Background: the fixed front end of a rotary module, which feeds air into the turning shaft. z runs from the tool face, x to the connectors.

- Motor housing at z 34: outline x -30 to 38, y ±30; bore 52 x 2 mm; dowel 3 mm at x 30; M5 threads 4.5 mm inside the corners; a slot for the motor's leads, open at the joint, y 9.5 to 15.5 and out to x 31.
- Bearing 17 x 26 x 7 mm at z 33.5: 290 N radial, 150 N axial, no end float; an M27 x 1 nut clamps it.
- Winding around it from z 38, 33.2 mm inside.
- Shaft 19.8 mm with seals for a 20 mm bore at z 20.4, 26, 31.6; air crosses at z 23.3 and 28.7, 6 bar.
- On +x: M5 fittings at y -10, z 24 and y 10, z 28; M3 purge port at y 0, z 26.
- Brush board, back at z 26, on an arc of 18 mm radius from -180 to -90 degrees, M2.5 at both ends; wires leave at x 28.5, y -14.
- Table ends at z 18, skirt 52.6 mm inside; in it a flat land at z 17, on which a lip seal of 47.9 x 50.7 mm runs.
- Vent to the back: M3 filter plug, head 5 x 1.5 mm.
- Leakage must bypass bearing and brushes. IP54. 400 yearly.

Bearing seat, spigot and air bore must share one axis, so they are cut in one set-up from 6061-T6 bar. The seals run directly on the 20 mm bore. Bare aluminium would wear, so the bore is hard anodised and lapped.

Two grooves, 2.6 mm wide and 22 mm across, spread the air around the shaft. Their upper edges have lead-ins, because the seals climb past them at assembly.

The hub is 32 mm across and clears the winding by 0.6 mm. Its wall is 2.5 mm at the M27 thread. The bearing seat is 25.985 mm, a light press, and the nut holds the ring when heat loosens it.

A 2 mm drilling joins the spaces beyond both outer seals to an M3 hole in the back face, so leakage gets out there. A sintered filter plug, its head sunk in the 5.5 mm seat, keeps dust and splashes out.

The brush board has an arc-shaped pocket, and its wires run in a channel on the motor side. The O-ring groove bulges outward to enclose their exit, and again for the slot of the motor's leads. A 52 mm boss enters the table's skirt as a labyrinth. They overlap by only 0.5 mm, so a lip seal, pressed into the groove in the boss, closes the gap to the table.

The part in CadQuery (millimetres):

```python
"""Front flange."""

import math
import cadquery as cq

BACK_X, CONNECTOR_X, WIDTH, CORNER_R = -30, 38, 60, 3
SIDE_Y, MID_X = WIDTH / 2, (BACK_X + CONNECTOR_X) / 2
FLANGE_Z = 20
FRONT_JOINT_Z = 34
EDGE = 0.2
LEAD_IN = 0.4
SEAL_LEAD_IN = 0.8
PILOT_D = 52
SPIGOT_H = 1.8
PILOT_PLAY = 0.03
HUB_D = 32
RING_GROOVE_W = 2
RING_GROOVE_DEPTH = 1.15
RING_R = 28
RING_LOBE, RING_LOBE_R = (28, 14), 6  # the front O-ring also encloses the signal wires
DOWEL_D = 3
DOWEL_L = 6
FRONT_DOWEL_X = 30
DOWEL_FREE = DOWEL_D + 0.02
FLANGE_SCREW_INSET = 4.5
LEDGE_Z, NOTCH_X, NOTCH_Y, NOTCH_R = 28, 10, 9.5, 4.5
PAD_Z, PAD_W = 18.5, 5
COLLAR_D, COLLAR_Z, BOSS_D, BOSS_Z = 54.6, 18.5, 52, 17.5
COLLAR_GROOVE_D, COLLAR_GROOVE_W = 53.6, 0.8
FRONT_HUB_Z = 46
AIR_BORE_D, AIR_RING_D, AIR_RING_W, AIR_DRILL_D = 20, 22, 2.6, 2.5
AIR_RINGS_Z = (23.3, 28.7)
INLETS = ((-10, 24), (10, 28))  # y, z; each feeds the ring of the same place in the list
PURGE_Z, PURGE_R = 26, 19
VENT_R, VENT_ANGLE, VENT_D, VENT_NOTCH_D = 12.8, 146, 2, 8  # leads out what leaks past the two outer air seals, and takes a deburring tool
VENT_SEAT_D = 5.5
VENT_SEAT_DEPTH = 1.7
CARRIER_HOLE = (22, 26)
LIP_GROOVE_R = 24.5
LIP_GROOVE_W = 1.5
LIP_GROOVE_DEPTH = 1.5
BEARING_D = 26
OUTER_RING_BORE = 23
FRONT_BEARING_Z = 33.5
FRONT_SEAT_D = BEARING_D - 0.015
RING_NUT_THREAD = 27
RING_NUT_CORE_D = 26.1
RING_NUT_DEPTH = 6.5
RING_STEP = 0.5
CONTACT_R, CONTACT_W, CONTACT_ANGLES, CONTACT_FLOOR_Z = 18, 10, (-180, -90), 26
BRUSH_ANGLES = ((-132, -138), (-129, -141))  # two brushes a track, pointing apart, staggered from track to track; their toes end short of the board's screws
TAIL_ROOM_R = 19.2
TAIL_ROOM_W = 7.2
TAIL_ROOM_DEPTH = 1
HEADER_ANGLE = -113
CHANNEL_R, CHANNEL_W, CHANNEL_Z, WINDOW_SPAN = 19.5, 5, 32.5, 9
RISER_X = 28.5
M8_AT = (-14, 46)
PITCH = {2: 0.4, 2.5: 0.45, 3: 0.5, 4: 0.7, 5: 0.8}
UP, DOWN, INWARD, OUTWARD = (0, 0, 1), (0, 0, -1), (-1, 0, 0), (1, 0, 0)

POINT_ANGLE = 140
POINT = 0.5 / math.tan(math.radians(POINT_ANGLE / 2))  # a drill point's length for each mm of diameter


def turned(profile):
    """Revolves a profile of (radius, z) points about the Z axis."""
    return cq.Workplane("XZ").polyline(profile).close().revolve(360, (0, 0, 0), (0, 1, 0))


def hole(at, along, d, depth, mouth=0, tap=0, tap_depth=0, reamed=0, flat=False):
    """A hole from the point `at` on a face. Depths are of the full diameter; mouth is that of its 90 degree countersink."""
    drill = round(d - 0.2, 1) if reamed else d
    top, step = tap or d, tap_depth or reamed  # reamed is the depth of the H7 part
    profile = [(0, 0), (mouth / 2, 0), (top / 2, (mouth - top) / 2)] if mouth else [(0, 0), (top / 2, 0)]
    if step:
        profile += [(top / 2, step), (drill / 2, step)]
    profile += [(drill / 2, depth), (0, depth + (0 if flat else POINT * drill))]
    return turned(profile).val().moved(cq.Location(cq.Plane(at, normal=along)))


def tapped(at, along, size, thread, depth, mouth=None):
    return hole(at, along, round(size - PITCH[size], 2), depth, size + 0.4 if mouth is None else mouth, size, thread)


def reamed(at, along, d, depth):
    return hole(at, along, d, depth + 0.6, d + 0.6, reamed=depth)


def polar(r, angle, z=0.0):
    return (r * math.cos(math.radians(angle)), r * math.sin(math.radians(angle)), z)


def corners(inset):
    return [(x, y) for x in (BACK_X + inset, CONNECTOR_X - inset) for y in (inset - SIDE_Y, SIDE_Y - inset)]


def prism(outline, z0, z1):
    """Extrudes an outline between two heights."""
    return outline.extrude(z1 - z0).translate((0, 0, z0))


FLANGE_SCREWS = corners(FLANGE_SCREW_INSET)
CONTACT_SCREWS = [polar(CONTACT_R, a)[:2] for a in CONTACT_ANGLES]
SPIGOT_D = PILOT_D - PILOT_PLAY
SPIGOT_TOP, VENT_AT = FRONT_JOINT_Z + SPIGOT_H, polar(VENT_R, VENT_ANGLE)[:2]
FLANGE_REAR_HOLES = [
    *(hole((x, y, FRONT_JOINT_Z), DOWN, 5.5, FRONT_JOINT_Z - LEDGE_Z + 0.5) for x, y in FLANGE_SCREWS),
    reamed((FRONT_DOWEL_X, 0, FRONT_JOINT_Z), DOWN, DOWEL_FREE, DOWEL_L / 2 + 0.5)]
RING_NUT_HOLE = hole((0, 0, FRONT_HUB_Z), DOWN, RING_NUT_CORE_D, RING_NUT_DEPTH, RING_NUT_THREAD + 0.4, RING_NUT_THREAD, 5, flat=True)
VENT_NOTCH = hole(polar(BEARING_D / 2 - 0.1 - VENT_NOTCH_D / 2, VENT_ANGLE, FRONT_BEARING_Z), DOWN, VENT_NOTCH_D, RING_STEP, flat=True)
VENT_SEAT = hole((BACK_X, VENT_AT[1], PURGE_Z), OUTWARD, VENT_SEAT_D, VENT_SEAT_DEPTH, flat=True)
VENT_PORT = tapped((BACK_X + VENT_SEAT_DEPTH, VENT_AT[1], PURGE_Z), OUTWARD, 3, 6, round(VENT_AT[0] - BACK_X - VENT_SEAT_DEPTH, 1))
FLANGE_FRONT_HOLES = [
    hole((*VENT_AT, BOSS_Z), UP, VENT_D, FRONT_BEARING_Z - RING_STEP - BOSS_Z),  # it opens into the notch
    tapped((*CARRIER_HOLE, FLANGE_Z), UP, 2, 5, 6.5),
    hole((PURGE_R, 0, BOSS_Z), UP, AIR_DRILL_D, PURGE_Z - BOSS_Z + 0.8),
    *(tapped((x, y, CONTACT_FLOOR_Z), UP, 2.5, 4.2, 5.2, 0) for x, y in CONTACT_SCREWS)]
FLANGE_WALL_HOLES = [
    *(tapped((CONNECTOR_X, *p), INWARD, 5, 6, 8) for p in INLETS),  # M5 air inlets
    *(hole((CONNECTOR_X - 7, p[0], z), INWARD, AIR_DRILL_D, 26.5) for p, z in zip(INLETS, AIR_RINGS_Z)),
    tapped((CONNECTOR_X, 0, PURGE_Z), INWARD, 3, 6, CONNECTOR_X - PURGE_R + 0.8)]  # M3 purge port


def front_ring_outline(grow=0.0):
    """The front O-ring's middle line: round the spigot, and out round both connector lobes."""
    big, small, (x, y) = RING_R + grow, RING_LOBE_R + grow, RING_LOBE
    touch = math.degrees(math.atan2(y, x) + math.acos((RING_R - RING_LOBE_R) / math.hypot(x, y)))
    on_lobe = lambda a, s: (x + polar(small, a)[0], s * (y + polar(small, a)[1]))
    return (
        cq.Workplane()
        .moveTo(*polar(big, touch)[:2])
        .threePointArc((-big, 0), polar(big, -touch)[:2])
        .lineTo(*on_lobe(touch, -1))
        .threePointArc(on_lobe(touch / 2, -1), on_lobe(0, -1))
        .lineTo(*on_lobe(0, 1))
        .threePointArc(on_lobe(touch / 2, 1), on_lobe(touch, 1))
        .close()
    )


def arc_slot(r, start, end, width):
    inner, outer, middle = r - width / 2, r + width / 2, (start + end) / 2

    def tip(angle, away):
        (x, y, _), (dx, dy, _) = polar(r, angle), polar(width / 2, angle + away)
        return (x + dx, y + dy)

    return (
        cq.Workplane()
        .moveTo(*polar(outer, start)[:2])
        .threePointArc(polar(outer, middle)[:2], polar(outer, end)[:2])
        .threePointArc(tip(end, 90), polar(inner, end)[:2])
        .threePointArc(polar(inner, middle)[:2], polar(inner, start)[:2])
        .threePointArc(tip(start, -90), polar(outer, start)[:2])
        .close()
    )


def contact_pocket():
    return arc_slot(CONTACT_R, *CONTACT_ANGLES, CONTACT_W)


def tail_room():
    return arc_slot(TAIL_ROOM_R, BRUSH_ANGLES[1][1], BRUSH_ANGLES[1][0], TAIL_ROOM_W)


def header_window():
    return arc_slot(CHANNEL_R, HEADER_ANGLE - WINDOW_SPAN, HEADER_ANGLE + WINDOW_SPAN, CHANNEL_W)


CHANNEL_BEND = math.degrees(math.asin(M8_AT[0] / CHANNEL_R))


def wire_channel(z0, z1):
    bend_x = polar(CHANNEL_R, CHANNEL_BEND)[0]
    bend = arc_slot(CHANNEL_R, HEADER_ANGLE, CHANNEL_BEND, CHANNEL_W)
    straight = cq.Workplane().center((bend_x + RISER_X) / 2, M8_AT[0]).slot2D(RISER_X - bend_x + CHANNEL_W, CHANNEL_W)
    return prism(bend, z0, z1).union(prism(straight, z0, z1))


def corner_notches():
    return cq.Workplane().pushPoints(corners(0)).rect(2 * NOTCH_X, 2 * NOTCH_Y)


def ring(r0, r1, z0, z1):
    return [(r0, z0), (r1, z0), (r1, z1), (r0, z1)]


def make_front_flange():
    """The air seals run on its bore, which is hard anodised and then lapped."""
    z1, spigot_z, seat, bore = FRONT_JOINT_Z, SPIGOT_TOP, FRONT_SEAT_D / 2, AIR_BORE_D / 2
    pad_y, pad_h, seat_top = SIDE_Y - NOTCH_Y, FLANGE_Z - PAD_Z, FRONT_HUB_Z - RING_NUT_DEPTH
    flange = (
        prism(cq.Workplane().center(MID_X, 0).rect(CONNECTOR_X - BACK_X, WIDTH), FLANGE_Z, z1)
        .edges("|Z").fillet(CORNER_R)
        .faces(">Z").chamfer(EDGE)
    )
    pad = (
        cq.Workplane("YZ", origin=(CONNECTOR_X, 0, 0))
        .polyline([(-pad_y, FLANGE_Z), (pad_h - pad_y, PAD_Z), (pad_y - pad_h, PAD_Z), (pad_y, FLANGE_Z)])
        .close()
        .extrude(-PAD_W)
    )
    flange = flange.union(pad)
    flange = flange.cut(prism(corner_notches(), PAD_Z, LEDGE_Z).edges("|Z").fillet(NOTCH_R))
    flange = flange.union(turned([(0, BOSS_Z), (BOSS_D / 2, BOSS_Z), (BOSS_D / 2, COLLAR_Z), (COLLAR_D / 2, COLLAR_Z), (COLLAR_D / 2, FLANGE_Z), (0, FLANGE_Z)]))
    flange = flange.cut(turned(ring(COLLAR_GROOVE_D / 2, COLLAR_D / 2 + 1, FLANGE_Z - COLLAR_GROOVE_W, FLANGE_Z)))
    flange = flange.union(turned([
        (0, z1), (SPIGOT_D / 2, z1), (SPIGOT_D / 2, spigot_z - LEAD_IN), (SPIGOT_D / 2 - LEAD_IN, spigot_z), (HUB_D / 2, spigot_z),
        (HUB_D / 2, FRONT_HUB_Z - LEAD_IN), (HUB_D / 2 - LEAD_IN, FRONT_HUB_Z), (0, FRONT_HUB_Z)]))
    flange = flange.cut(turned([
        (0, BOSS_Z), (bore + SEAL_LEAD_IN, BOSS_Z), (bore, BOSS_Z + SEAL_LEAD_IN), (bore, FRONT_BEARING_Z - RING_STEP), (OUTER_RING_BORE / 2, FRONT_BEARING_Z - RING_STEP),
        (OUTER_RING_BORE / 2, FRONT_BEARING_Z), (seat, FRONT_BEARING_Z), (seat, seat_top), (0, seat_top)]))
    for z in AIR_RINGS_Z:
        low, high = z - AIR_RING_W / 2, z + AIR_RING_W / 2  # the edge that the seals climb has a lead-in
        flange = flange.cut(turned([(0, low), (AIR_RING_D / 2, low), (AIR_RING_D / 2, high), (bore + LEAD_IN, high), (bore, high + LEAD_IN), (0, high + LEAD_IN)]))
    flange = flange.cut(turned(ring(LIP_GROOVE_R - LIP_GROOVE_W / 2, LIP_GROOVE_R + LIP_GROOVE_W / 2, BOSS_Z, BOSS_Z + LIP_GROOVE_DEPTH)))
    ring_outer, ring_inner = (prism(front_ring_outline(grow), z1 - RING_GROOVE_DEPTH, z1) for grow in (RING_GROOVE_W / 2, -RING_GROOVE_W / 2))
    flange = flange.cut(ring_outer.cut(ring_inner))
    flange = flange.cut(prism(contact_pocket(), BOSS_Z, CONTACT_FLOOR_Z))
    flange = flange.cut(prism(tail_room(), CONTACT_FLOOR_Z, CONTACT_FLOOR_Z + TAIL_ROOM_DEPTH))
    flange = flange.cut(wire_channel(CHANNEL_Z, spigot_z))
    flange = flange.cut(prism(header_window(), CONTACT_FLOOR_Z, spigot_z))
    for tool in [RING_NUT_HOLE, VENT_NOTCH, VENT_SEAT, VENT_PORT] + FLANGE_REAR_HOLES + FLANGE_FRONT_HOLES + FLANGE_WALL_HOLES:
        flange = flange.cut(tool)
    return flange


result = make_front_flange()
```
